An air-cooled helicopter engine with an upright crankshaft has a 70 mm fan, and needs a casing, 60 a year, that gathers its air and turns it forward and down onto the cylinder's fins. From the crank axis, with x aft, y right and z above ground, the fan fills z 475.5 to 491.5, the fins reach from x -106 to -50, y ±33 and up to z 473, and a sheet lid with M3 clearance holes at x -59 and 43, y ±35.5 rests at z 493. Frame plates stand at y ±40, with M3 clearance holes at x -59 and 43, z 480; the right plate has a window from x -52 to 37 and z 470 to 518, and the casing must drop on from above after the fan is fitted, before the engine is slid in sideways against the right plate and the left plate is put on.

The casing has to be a spiral, and 80 mm between the frames is too narrow for one round a 70 mm fan. I let it grow through the right plate's window: the wall stands 3.5 mm from the fan on the left and 19 mm on the right.

Sixty a year don't pay for a mould, so it is milled from a 6061 block in two set-ups, and the threads in its sides are tapped in a jig. Inside corners suit a 6 mm cutter. The floor and most of the wall are 1.5 mm thick.

A 73 mm hole in the floor lets the casing pass over the fan with 1.5 mm all round. Ahead of x -50 the floor is cut away across 62 mm, so the air falls onto the fins; the front is open too. Solid ears at both ends reach the frame plates and take M3 threads, and four more threads in the top hold the lid.

The part in OpenSCAD (millimetres):

```openscad
// Fan shroud. The fan's scroll, open to the front.

$fn = 180;
eps = 0.01;

SIDES = [-1, 1];  // left, right
PITCH = 0.5;  // M3
CORNER = 3.2;  // what a 6 mm cutter leaves inside
FRAME_Y = 40;
CRANK_X = -75;
FAN_D = 70;
SHROUD_XS = [-134, -32];
SHROUD_SCREW_Z = 480;
SHROUD_ZS = [474, 493];
SHROUD_WALL = 1.5;
SHROUD_HALF = 35;
SHROUD_EAR = 8;
FAN_GAP = 1.5;
HOOD_FRONT = -111.5;
HOOD_SCREW_Y = 35.5;

SHROUD_ENDS = [SHROUD_XS[0] - CRANK_X - SHROUD_EAR / 2, SHROUD_XS[1] - CRANK_X + SHROUD_EAR / 2];
HOOD_SCREWS = [for (x = SHROUD_XS, side = SIDES) [x - CRANK_X, side * HOOD_SCREW_Y]];

low = SHROUD_ZS[0];
high = SHROUD_ZS[1];
front = SHROUD_ENDS[0];
back = SHROUD_ENDS[1];
ear = FRAME_Y - 9;

function xy(p) = [p[0], p[1]];
function unit(v) = v / norm(v);

// The points of an arc of radius r that rounds the corner at here.
function rounded(before, here, after, r) =
    let (
        u = unit(before - here),
        v = unit(after - here),
        half = acos(u * v) / 2,
        centre = here + unit(u + v) * r / sin(half),
        start = here + u * r / tan(half) - centre,
        a = atan2(start[1], start[0]),
        sweep = (180 - 2 * half) * sign(cross(-u, v)),
        steps = max(2, ceil($fn * abs(sweep) / 360))
    )
    [for (i = [0 : steps]) centre + r * [cos(a + sweep * i / steps), sin(a + sweep * i / steps)]];

// A face through corners [x, y] or [x, y, radius].
module outline(points) {
    n = len(points);
    polygon([
        for (k = [0 : n - 1])
            let (p = points[k])
            each len(p) == 2
                ? [p]
                : rounded(xy(points[(k + n - 1) % n]), xy(p), xy(points[(k + 1) % n]), p[2])
    ]);
}

module oblong(x0, x1, y0, y1, radius = 0) {
    corners = [[x0, y0], [x1, y0], [x1, y1], [x0, y1]];
    outline([for (c = corners) radius > 0 ? [c[0], c[1], radius] : c]);
}

// With the cutter's radius in each inside corner.
module milled() {
    offset(r = -CORNER) offset(delta = CORNER) children();
}

module pad(z0, z1) {
    translate([0, 0, z0]) linear_extrude(z1 - z0) children();
}

module hole(d, depth) {
    translate([0, 0, -eps]) cylinder(d = d, h = depth + eps);
}

// A blind thread, drilled four pitches deeper.
module tapped(size, depth) {
    hole(size, depth);
    hole(size - PITCH, depth + 4 * PITCH);
}

// The scroll's inside, from x0 on, with its front corners rounded if asked.
module scroll_room(x0 = HOOD_FRONT, radius = 0) {
    half = SHROUD_HALF;
    left = FRAME_Y - SHROUD_WALL;
    outline([
        radius > 0 ? [x0, -half, radius] : [x0, -half],
        [-44, -half, 30],
        [-24, -left, 30],
        [46, -left, left],
        [46, 54, 46],
        [-20, 54, 40],
        [-44, half, 15],
        radius > 0 ? [x0, half, radius] : [x0, half]
    ]);
}

// The scroll's outside, with an ear to each frame at both ends.
module shroud_plan() {
    milled() union() {
        intersection() {
            offset(delta = SHROUD_WALL) scroll_room();
            oblong(front, back, -60, 60);
        }
        oblong(front, 0, -FRAME_Y, FRAME_Y);
        oblong(back - SHROUD_EAR, back + 1, -FRAME_Y, FRAME_Y);
        oblong(0, back, 0, FRAME_Y);
    }
}

module shroud() {
    difference() {
        pad(low, high) shroud_plan();

        pad(low + SHROUD_WALL, high + eps) union() {
            scroll_room(front + SHROUD_EAR, CORNER);
            oblong(front - 10, 0, -ear, ear);
        }
        pad(low - eps, high + eps) oblong(front - 10, front + 13, -ear, ear, 6.5);  // down to the fins
        translate([0, 0, low]) hole(FAN_D + 2 * FAN_GAP, SHROUD_WALL + eps);

        for (side = SIDES) {
            translate([SHROUD_XS[0] - CRANK_X, side * FRAME_Y, SHROUD_SCREW_Z])
                rotate([side * 90, 0, 0]) hole(3, FRAME_Y - ear + eps);
            translate([SHROUD_XS[1] - CRANK_X, side * FRAME_Y, SHROUD_SCREW_Z])
                rotate([side * 90, 0, 0]) tapped(3, 7);
        }
        for (at = HOOD_SCREWS)
            translate([at[0], at[1], high]) rotate([180, 0, 0]) tapped(3, 6);
    }
}

shroud();
```
